Background: a mecanum wheel touches the floor only through nine small free rollers. This is the soft running surface of one roller, on a hard plastic sleeve.

- Datum: the roller's axis and its middle.
- Sleeve: 24.8 mm long, 5.0 mm across in the middle, tapering evenly to 4.57 mm at both ends.
- Wheel: 60 mm rolling circle. The roller's axis passes 24.3 mm from the wheel's axis, at 45° to it; the nine rollers stand 40° apart.
- Fixed faces of the wheel lie 12.65 mm from the middle at either end and must not be rubbed.
- Load: 4 N on one roller, on smooth indoor floors; it must grip and run quietly.
- It must not creep along the sleeve.
- Number needed: 72,000 a year.

For the wheel to roll like a plain disc, the roller's radius at distance s from its middle must be very nearly 30 − √(24.3² + (s sin 45°)²). That gives a barrel 11.4 mm across in the middle and 8.4 mm at the ends.

At 24.4 mm long, each tyre covers 39° of its 40° share, so the next roller takes over almost at once. The ends stay 0.2 mm short of the sleeve's, so the hard sleeve meets the wheel's faces and the soft tyre does not.

TPE grips smooth floors, and at 72,000 a year it is moulded straight onto the sleeve, with no fitting work. The bore follows the sleeve's double taper. Since the sleeve is thickest in the middle, the tyre is locked lengthwise without glue. Its wall is 3.2 mm in the middle and 1.9 mm at the ends. The crown is the widest place and so the natural parting line.

CAD program (build123d, mm):

```python
"""Roller tyre."""

import math
from build123d import *

WHEEL_R = 30
ROLLER_ANGLE = 45
ROLLER_CIRCLE = 24.3
ROLLER_L = 24.4
CORE_D = 5
DRAFT = 1
LEAN_IN = math.tan(math.radians(DRAFT))


def roller_radius(s):
    """At s from its middle the roller just reaches the wheel's round outline."""
    side = s * math.sin(math.radians(ROLLER_ANGLE))
    return WHEEL_R - math.hypot(ROLLER_CIRCLE, side)


def roller_barrel():
    end = ROLLER_L / 2
    with BuildPart() as barrel:
        with BuildSketch(Plane.XZ):
            with BuildLine():
                ThreePointArc((roller_radius(end), -end), (roller_radius(0), 0), (roller_radius(end), end))
                Polyline((roller_radius(end), end), (0, end), (0, -end), (roller_radius(end), -end))
            make_face()
        revolve()
    return barrel.part


end, narrow = ROLLER_L / 2, CORE_D / 2 - LEAN_IN * ROLLER_L / 2
with BuildPart() as tyre:
    add(roller_barrel())
    with BuildSketch(Plane.XZ):
        Polygon((0, -end), (narrow, -end), (CORE_D / 2, 0), (narrow, end), (0, end), align=None)
    revolve(mode=Mode.SUBTRACT)

result = tyre.part
```
